A worn frame presses on the upper back and needs a cushion there. When 50 kg hangs ahead of the wearer from the hand straps, the frame tips forward and pushes with about 180 N.

The cushion is held on a hard plastic seat, a single curve of 242 mm radius about a vertical axis. The seat is 250 mm across and 73 mm high. Two shoulder straps pass forward over its top edge, so nothing may rise above that edge. Below there is free space. Beside the seat stand the metal shoulder brackets. At the narrowest shoulder setting their sockets begin 4 mm outside the seat's side edges, about 3 mm behind the line of its curve, and 18 mm outside those edges the brackets close the side. A 2 mm cloth face covers the side toward the wearer and follows the same curve.

Wearers range from 1.60 to 1.90 m, lean and stoop all day, and sweat. 200 a year.

The seat curves one way only, so a flat sheet can be wrapped onto it and no moulded cushion is needed. I cut 10 mm foam with a steel-rule die and bond it to the seat. The die is cheap enough for 200 a year.

Wrapped, the pad is 282 mm across at its rear and 118 mm high. Its top lies 1 mm under the seat's edge, clear of the straps. It overhangs the seat by about 16 mm at each side and 46 mm below. At the narrowest shoulder setting that leaves about 4 mm between the pad's ends and the shoulder brackets, so it can't be made wider. When the wearer leans back or stoops, soft foam meets the ribs there, not the seat's hard rim.

If only the part backed by the seat carries the 180 N, about 250 × 72 mm, the pressure is 10 kPa. The foam's inner face has a 232 mm radius, ready for the cloth.

The corners are rounded, 20 mm at the top and 24 mm at the bottom.

CAD program (CadQuery, mm):

```python
"""Back pad. The origin is on the cloth's front, at the middle of the pad's width and height; Y points away from the wearer, Z up."""

import cadquery as cq

FOAM_T, FACE_T = 10, 2  # foam and its cloth face
BACK_PAD = (230, 58, 134, 698, 816)  # the cloth's front: radius, y on the worn frame (not used here), half width; bottom and top on the frame, of which only the difference counts here

pad = BACK_PAD
behind = FACE_T
thickness = FOAM_T
low = 24
high = 20

r, _, half, z0, z1 = pad
half *= (r + behind) / r

outline = (
    cq.Workplane("XZ", origin=(0, 50, 0))
    .rect(2 * half, z1 - z0)
    .extrude(150)
    .edges("|Y").edges("<Z").fillet(low)
    .edges("|Y").edges(">Z").fillet(high)
)
sheet = (
    cq.Workplane("XY", origin=(0, -r, -100))
    .circle(r + behind)
    .extrude(200)
    .intersect(outline)
)
inside = sheet.faces(">Y").val()

result = cq.Workplane(obj=inside.thicken(thickness))
```
